Design the servo's middle housing, which carries motor, angle sensor and gear axles. Measure z from the servo's base, x from its middle. It meets the top case at z 16.1 and the cover at 5.1, both 23.9 × 12 outside; their inner faces lie 1.05 and 1.4 in. Four 1.2 screws pass at x ±10.5, y ±4.55.

On the centre line:
- x −5.8: output journal 1.8, its 2.8 flange bearing at z 15.6; below it the sensor, 7 wide, top at 14.1, two 2-wide clips hooking at y ±3.8, z 16.1
- x 0.2: gear pin 1.2, foot at 13.9; the first gear rests at 16.2
- x 6.05: motor 8.5 × 12, nose 3.5, face at 15.1

The lead boot's neck, 5.2 × 2.7, crosses the −x wall at z 6.3. A cord 0.5 × 0.9 seals the top seam. Side loads: 75 N at the journal, 45 N at the pin. Water jets; 100,000 a year.

Two axles and the motor must keep their distances, so one 1 mm deck holds them all. At this volume I mould it in PA6-GF30, which is stiff enough to carry the axles in plain holes.

The motor's nose fits a 3.52 pilot, which sets the first mesh; the 8.65 pocket round the can only leaves room for glue. The pin is pressed into a blind 1.19 seat, 2.3 deep, whose floor sets its height. The journal runs in a 1.83 bush. Its flange sits in a recess 0.5 deep, below the wheels.

The top face has a groove 0.64 × 0.65 that leaves the cord 0.25 proud, inside the screws. Ten lips above and four below, with 0.05 play, locate the neighbours; the upper ones carry the gears' side loads into the top case. Two windows let the sensor's clips hook over the deck. The end wall's notch, 4.9 × 2.4, squeezes the boot and opens downwards, so the boot slides in before the cover closes.

CAD program (CadQuery, mm):

```python
"""Middle case."""

import math
import cadquery as cq

LENGTH = 23.9
WIDTH = 12
CORNER = 1.2
EDGE = 0.3
DRAFT = 0.5
LOW_SEAM = 5.1
TOP_SEAM = 16.1
OUTPUT_X = -5.8
SCREW_X = 10.5
SCREW_Y = 4.55
CLEAR_D = 1.35
WALL = 1.05
POST_R = 1.6
COVE = 0.25
COVER_WALL = 1.4
DECK_T, PAD_D, PAD_H, HUB_D, PIN_BOSS_D, RIB_T = 1, 2.2, 0.1, 3.4, 2.8, 0.8
LIP_L, LIP_H, TOP_LIP_T, LOW_LIP_T, PLAY, LEAD_IN = 1.1, 0.7, 1, 0.8, 0.05, 0.3
TOP_LIP_X, END_LIP_Y, LOW_LIP_X = (-8, -3.9, 8), 2, (-7.6, 2.8)
GROOVE_W = 0.64
GROOVE_DEEP = 0.65
CORD_INSET, CORD_SWERVE, CORD_BEND = 0.68, 1.2, 0.55
PINCH_GAP, PINCH_PITCH = 0.44, 8
MODULE = 0.3
# Teeth of pinion and wheel
MESH_1 = (7, 32)
MESH_4 = (9, 31)
END_PLAY = 0.1
BORE_PLAY = 0.03
CHAMFER = 0.15
PIN_D = 1.2
PIN_Z = 13.9
PIN_PRESS = 0.01
CENTRES = MODULE * sum(MESH_4) / 2
PIN_X = OUTPUT_X + CENTRES
MOTOR_X = PIN_X + MODULE * sum(MESH_1) / 2
PAD_TOP = TOP_SEAM + PAD_H
BUSH_D = 1.8
SEAT_D = 2.8
SEAT_SUNK = 0.5
MOTOR_D = 8.5
NOSE_D = 3.5
NOSE_PLAY = 0.02
GLUE_PLAY = 0.15
POT_Z = 14.1
CLIP_Y = 3.8
CLIP_W = 2
CLIP_T = 0.45
BARB = 0.3
LATCH_PLAY = 0.1
DECK_Z = TOP_SEAM - DECK_T
LEAD_Z = 6.3
NECK_W = 4.9
NECK_H = 2 * (LEAD_Z - LOW_SEAM)
SCREW_PLACES = [(x, y) for x in (-SCREW_X, SCREW_X) for y in (-SCREW_Y, SCREW_Y)]


def level(z, x=0):
    return cq.Workplane("XY", origin=(x, 0, z))


def lean(height):
    """What the draft takes off one side over this height."""
    return height * math.tan(math.radians(DRAFT))


def cone(x, y, z, low_r, top_r, height):
    return cq.Workplane(obj=cq.Solid.makeCone(low_r, top_r, height, cq.Vector(x, y, z)))


def case_outline():
    return cq.Sketch().rect(LENGTH, WIDTH).vertices().fillet(CORNER)


def room_outline(inset, post_r, corner=EDGE):
    """The case's plan less a wall, with a screw post in each corner."""
    # Turned so that each circle starts and ends outside the room
    posts = [cq.Location((x, y, 0), (0, 0, 1), 0 if x > 0 else 180) for x, y in SCREW_PLACES]
    return (
        cq.Sketch()
        .rect(LENGTH - 2 * inset, WIDTH - 2 * inset)
        .push(posts)
        .circle(post_r, mode="s")
        .reset()
        .vertices()
        .fillet(corner)
        .reset()
    )


def gasket_line():
    """The gasket's centre line: along the walls, and inside the screws so that these need no seals."""
    return room_outline(CORD_INSET, CORD_SWERVE, CORD_BEND).wires().val()


def gasket_groove():
    """Six pairs of ribs pinch the cord, so that it stays where it is laid."""
    line = gasket_line()
    outer = line.offset2D(GROOVE_W / 2)[0]
    inner = line.offset2D(-GROOVE_W / 2)[0]
    groove = cq.Workplane(obj=cq.Solid.extrudeLinear(outer, [inner], cq.Vector(0, 0, GROOVE_DEEP)))
    pinches = [
        (i * PINCH_PITCH, j * (WIDTH / 2 - CORD_INSET) + k * (PINCH_GAP / 2 + EDGE))
        for i in (-1, 0, 1) for j in (-1, 1) for k in (-1, 1)
    ]
    ribs = level(0).pushPoints(pinches).circle(EDGE).extrude(GROOVE_DEEP)
    return groove.cut(ribs).translate((0, 0, TOP_SEAM - GROOVE_DEEP))


def locating_lip(thickness):
    """A lip along x that stands on z = 0, with its fitting face on y = 0 and a lead-in."""
    return (
        cq.Workplane("XY")
        .box(LIP_L, thickness, LIP_H, centered=(True, False, False))
        .translate((0, -thickness, 0))
        .edges(">Z and >Y")
        .chamfer(LEAD_IN * 2 / 3)
    )


def potentiometer_room(deep, pocket_r, low_lip_y):
    """It narrows upwards by the draft, so what stands in it widens."""
    grown = lean(deep)
    motor_wall_r = pocket_r + grown + RIB_T
    beside_motor = (
        level(DECK_Z, LOW_LIP_X[1] - LIP_L / 2 + LENGTH / 2)
        .rect(LENGTH + 2 * grown, WIDTH + 2 * grown)
        .extrude(-deep, taper=DRAFT)
    )
    lip_blocks = (
        level(DECK_Z, LOW_LIP_X[0] - LIP_L / 2)
        .rarray(1, 2 * (low_lip_y - LOW_LIP_T) + WIDTH / 2, 1, 2)
        .rect(2 * LIP_L + 2 * grown, WIDTH / 2 + 2 * grown)
        .extrude(-deep, taper=DRAFT)
    )
    return (
        level(LOW_SEAM)
        .placeSketch(room_outline(WALL, POST_R))
        .extrude(deep, taper=DRAFT)
        .cut(beside_motor)
        .cut(cone(MOTOR_X, 0, LOW_SEAM, motor_wall_r, motor_wall_r + grown, deep))
        .cut(lip_blocks)
        .edges(">Z")
        .fillet(COVE)
    )


def make_middle_case():
    deep, seat_h = DECK_Z - LOW_SEAM, DECK_Z - POT_Z - LATCH_PLAY
    pocket_r, window = (MOTOR_D + GLUE_PLAY) / 2, CLIP_T + BARB + LATCH_PLAY
    low_lip_y = WIDTH / 2 - COVER_WALL - PLAY
    case = level(TOP_SEAM).placeSketch(case_outline()).extrude(LOW_SEAM - TOP_SEAM, taper=DRAFT)

    # Potentiometer room under the deck
    case = case.cut(potentiometer_room(deep, pocket_r, low_lip_y))

    # Bush of the sensor shaft, the potentiometer's seat and the pin's lower seat
    case = (
        case
        .union(level(DECK_Z, OUTPUT_X).circle(HUB_D / 2).extrude(-seat_h))
        .union(level(DECK_Z, OUTPUT_X).rect(2 * CENTRES - HUB_D / 2, RIB_T).extrude(-seat_h))
        .union(level(DECK_Z, PIN_X).circle(PIN_BOSS_D / 2).extrude(-(DECK_Z - PIN_Z + RIB_T)))
        .cut(level(TOP_SEAM, OUTPUT_X).circle(SEAT_D / 2 + END_PLAY).extrude(-SEAT_SUNK))
        .union(level(PAD_TOP, PIN_X).circle(PAD_D / 2).extrude(-PAD_H))
    )
    for x, bore, mouth, foot in (
        (OUTPUT_X, BUSH_D + BORE_PLAY, TOP_SEAM - SEAT_SUNK, POT_Z),
        (PIN_X, PIN_D - PIN_PRESS, PAD_TOP, PIN_Z),
    ):
        case = (
            case.copyWorkplane(level(mouth, x))
            .pushPoints([(0, 0)])
            .cskHole(bore, bore + 4 * PLAY, 60, mouth - foot)
        )

    # Motor pocket: the nose's pilot in the deck sets the first mesh, and the play round the can takes the glue
    pilot_d = NOSE_D + NOSE_PLAY
    case = (
        case
        .cut(cone(MOTOR_X, 0, LOW_SEAM, pocket_r + lean(deep), pocket_r, deep))
        .cut(cone(MOTOR_X, 0, LOW_SEAM, pocket_r + LEAD_IN, pocket_r, LEAD_IN))
        .copyWorkplane(cq.Workplane(cq.Plane((MOTOR_X, 0, DECK_Z), (1, 0, 0), (0, 0, -1))))
        .pushPoints([(0, 0)])
        .cskHole(pilot_d, pilot_d + 2 * CHAMFER, 90, DECK_T)
    )

    # Windows for the potentiometer's clips, the boot's notch, the gasket's groove, screw holes
    windows = (
        level(DECK_Z, OUTPUT_X)
        .rarray(1, 2 * CLIP_Y + window, 1, 2)
        .rect(CLIP_W + 2 * PLAY, window)
        .extrude(DECK_T)
    )
    case = (
        case
        .cut(windows)
        .cut(level(LEAD_Z, -LENGTH / 2).box(3 * WALL, NECK_W, NECK_H))
        .cut(gasket_groove())
        .copyWorkplane(level(TOP_SEAM))
        .pushPoints(SCREW_PLACES)
        .hole(CLEAR_D)
    )
    for x, y in SCREW_PLACES:
        case = case.cut(cone(x, y, LOW_SEAM, CLEAR_D / 2 + lean(deep), CLEAR_D / 2, deep))

    # Lips that locate both covers; the upper ones carry the gears' side loads into the top case
    top_lip = locating_lip(TOP_LIP_T)
    low_lip = locating_lip(LOW_LIP_T).rotate((0, 0, 0), (0, 1, 0), 180)
    for side in (-1, 1):
        along = top_lip.rotate((0, 0, 0), (0, 0, 1), 90 - 90 * side)
        for x in TOP_LIP_X:
            case = case.union(along.translate((x, side * (WIDTH / 2 - WALL - PLAY), TOP_SEAM)))
        across = top_lip.rotate((0, 0, 0), (0, 0, 1), -90 * side)
        for y in (-END_LIP_Y, END_LIP_Y):
            case = case.union(across.translate((side * (LENGTH / 2 - WALL - PLAY), y, TOP_SEAM)))
        below = low_lip.rotate((0, 0, 0), (0, 0, 1), 90 - 90 * side)
        for x in LOW_LIP_X:
            case = case.union(below.translate((x, side * low_lip_y, LOW_SEAM)))
    return case


result = make_middle_case()
```
